On a motorcycle carrier, each tyre rests partly on a removable crossbar between two rails. The rails are thin-walled tubes with 13 mm holes; they are 127 mm apart inside and 177 mm over their outer faces. The bar is put in and taken out with spanners, using a 2.5 mm washer on one side and an M12 lock nut, 14.4 mm high with its collar, on the other. Nothing supports the rail walls from inside, so even a user who pulls hard on the spanner must not crush them. A strapped-down tyre presses on the middle with up to 2,600 N, proof load included. Four go on each carrier, 16,000 a year, and they get wet and salty.

A long bolt can be bar and fastener in one. The tyre bends it with 2,600 x 130 / 4 = 85 N m; at 12 mm diameter that is about 500 MPa, so it is hardened to class 8.8, which yields at 640. A 10 mm bolt would reach about 860.

The thread protects the rails. Washer and rails stack up to 179.5 mm, and the plain shank is 179 mm long. The nut therefore draws up snug and runs out of thread after another 0.5 mm. A standard M12 x 200 has 36 mm of thread and would let the nut go on squeezing. Here it is 21 mm, enough for the nut with the tip showing.

At this volume I have it cold headed from 23MnB4 wire, with the head trimmed to an 18 mm hexagon, the thread rolled and the bolt zinc plated. A 0.5 mm radius under the head eases the stress there.

The model, in CadQuery:

```python
"""Tyre bolt."""

import math
import cadquery as cq

PIN_ROOT = 0.5
M12_FLATS = 18
M12_HEAD = 7.5
HEX_CHAMFER = 0.07  # of the width across flats
BOLT_POINT = 0.6
TYRE_D = 12
TYRE_BOLT = 200


def hexagon(flats, height):
    corners = 2 * flats / math.sqrt(3)
    r = corners / 2 - HEX_CHAMFER * flats
    # 45 degree cones from both ends, meeting outside the corners
    cones = (
        cq.Workplane("YZ")
        .polyline([(0, 0), (r, 0), (r + height / 2, height / 2), (r, height), (0, height)])
        .close()
        .revolve(360, (0, 0), (0, 1))
    )
    return cq.Workplane("XY").polygon(6, corners).extrude(height).intersect(cones)


def make_bolt(d, length, flats, head):
    return (
        cq.Workplane("XY")
        .circle(d / 2)
        .extrude(-length)
        .faces("<Z")
        .edges()
        .chamfer(BOLT_POINT)
        .union(hexagon(flats, head))
    )


# the root of the shank, under the head
root = cq.selectors.BoxSelector(
    (-TYRE_D / 2 - 1, -TYRE_D / 2 - 1, -1),
    (TYRE_D / 2 + 1, TYRE_D / 2 + 1, 1),
    boundingbox=True,
)
bolt = make_bolt(TYRE_D, TYRE_BOLT, M12_FLATS, M12_HEAD).edges(root).fillet(PIN_ROOT)

result = bolt
```
